- The part that a technician grips to unlatch and withdraw a cable plug; pull 30 N, 0 to 70 °C.
- Datum (mm): rear edge of the latch's steel bridge x=0, its top face z=0, centre y=0; x runs toward the user.
- Bridge: 0.35 thick, front edge x=-4.5, flat for 14.7 across. Its tail, 14.2 wide, steps down 0.65 from x=0.7 and ends at x=5.4, with three windows 1.5 x 3.2 at x=3.75, y=0 and ±4.4.
- Below the bridge: fixed deck at z=-1.9; fixed wall at x=-5.5.
- Cable: axis z=-7.65, 6.6 across, and 8.6 up to x=6.
- Grip must reach x=35 or more, but not beyond x=59.
- Above z=0, only what a light touch bends aside; fingers need room over the cable.
- Quantity: 200,000 a year.

The grip must be soft above the bridge yet carry 30 N, so it is polyurethane (TPU), moulded directly round the steel tail.

The root is 1.65 thick, with 0.65 above and below the stepped tail, and stays flush with the bridge. Plastic in the windows, under the step and in a lip before the bridge's front edge shares the pull over about 18 mm²: 30 / 18 = 1.7 MPa. The lip overlaps the edge by 0.35. With the latch at its nominal height, the pad under the bridge can drop only 0.25 before it meets the deck, so the lip stays hooked.

From x = 10 a flat strap, 16 wide and 1.3 thick, rises at 16° for 39 mm. It ends near x = 48, with nearly 14 mm above the cable for fingers. In tension it sees 30 / (16 x 1.3) = 1.4 MPa. I estimate that 0.2 N presses it flat, to be tested. The free corners are rounded to 3 mm.

CAD program (FreeCAD, mm):

```python
"""Pull tab."""

from math import cos, radians, sin, tan
import FreeCAD as App
import Part
from FreeCAD import Vector

width = 18.35
height = 8.5
edge_r = 0.3
gap = 0.1
sheet = 0.35
bend_r = 4 * sheet
arm_y = (width - gap) / 2
bridge_x, bridge_z = (63.5, 68), height + 3.4
step_x, step_d, step_angle, tail_end, tail_w = 68.7, 0.65, 30, 73.4, 14.2
key_x, key_ys, key_l, key_w, key_r = 71.75, (-4.4, 0, 4.4), 1.5, 3.2, 0.4
step_run = step_d / tan(radians(step_angle))
tab_l, tab_w, tab_t, tab_r, tab_lip, tab_knee, knee_r = 39, 16, 1.3, 3, 0.8, 10, 20
tab_rise = 16
tab_root, tab_under, tab_taper = (1.3, 6), sheet + 2 * step_d, 1


def near(shape, point, y=0):
    """Selects the edge whose middle is nearest a point (x, z) of a side outline."""
    target = Vector(point[0], y, point[1])
    return min(shape.Edges, key=lambda e: e.CenterOfMass.distanceToPoint(target))


def extrude_side(points, w):
    """Extrudes a side outline of points (x, z) to a width centred on y = 0."""
    outline = [Vector(x, -w / 2, z) for x, z in points]
    return Part.Face(Part.makePolygon(outline + outline[:1])).extrude(Vector(0, w, 0))


def make_latch_slider():
    """The slider's bridge and tail, which the tab is moulded round."""
    bridge = Part.makeBox(
        bridge_x[1] - bridge_x[0], 2 * arm_y, sheet,
        Vector(bridge_x[0], -arm_y, bridge_z - sheet)
    )

    # the tail steps down into the tab's root; the step and three windows key it
    miter = sheet / 2 * tan(radians(step_angle / 2))
    step_end, low = step_x + step_run, bridge_z - step_d
    under = [(bridge_x[1], bridge_z - sheet), (step_x - miter, bridge_z - sheet), (step_end - miter, low - sheet), (tail_end, low - sheet)]
    over = [(tail_end, low), (step_end + miter, low), (step_x + miter, bridge_z), (bridge_x[1], bridge_z)]
    tail = extrude_side(under + over, tail_w)
    tail = tail.makeFillet(bend_r + sheet, [near(tail, over[2]), near(tail, under[2])])
    tail = tail.makeFillet(bend_r, [near(tail, over[1]), near(tail, under[1])])
    for y in key_ys:
        window = Part.makeBox(
            key_l, key_w, tab_under,
            Vector(key_x - key_l / 2, y - key_w / 2, bridge_z - tab_under)
        )
        upright = [e for e in window.Edges if e.BoundBox.ZLength > tab_under / 2]
        tail = tail.cut(window.makeFillet(key_r, upright))
    return bridge.fuse(tail)


def on_tab(along, below=0):
    """A point (x, z) along the strap from its knee, below its top face."""
    a = radians(tab_rise)
    return tab_knee + along * cos(a) + below * sin(a), along * sin(a) - below * cos(a)


def tab_blank():
    front, under_knee = bridge_x[0] - bridge_x[1] - tab_lip, (tab_knee + tab_t * tan(radians(tab_rise / 2)), -tab_t)
    # the root round the slider's tail, and the strap
    tab = extrude_side(
        [(0, -tab_under), (tab_root[1], -tab_under), (tab_root[1] + tab_taper, -tab_t), under_knee, on_tab(tab_l, tab_t), on_tab(tab_l), on_tab(0),
         (tab_root[0], 0), (tab_root[0], -sheet), (0, -sheet)],
        tab_w
    )
    tab = tab.makeFillet(tab_r, [near(tab, on_tab(tab_l, tab_t / 2), y) for y in (-tab_w / 2, tab_w / 2)])
    tab = tab.makeFillet(knee_r, [near(tab, on_tab(0)), near(tab, under_knee)])
    # from the strap's end this runs on round the corners and along both sides
    tab = tab.makeFillet(edge_r, [near(tab, on_tab(tab_l))])
    pad_y = arm_y - sheet - bend_r
    pad = Part.makeBox(-front, 2 * pad_y, tab_under, Vector(front, -pad_y, -tab_under))
    return tab.fuse(pad)


slider = make_latch_slider().translated(Vector(-bridge_x[1], 0, -bridge_z))
result = tab_blank().cut(slider).removeSplitter()
Part.show(result)
```
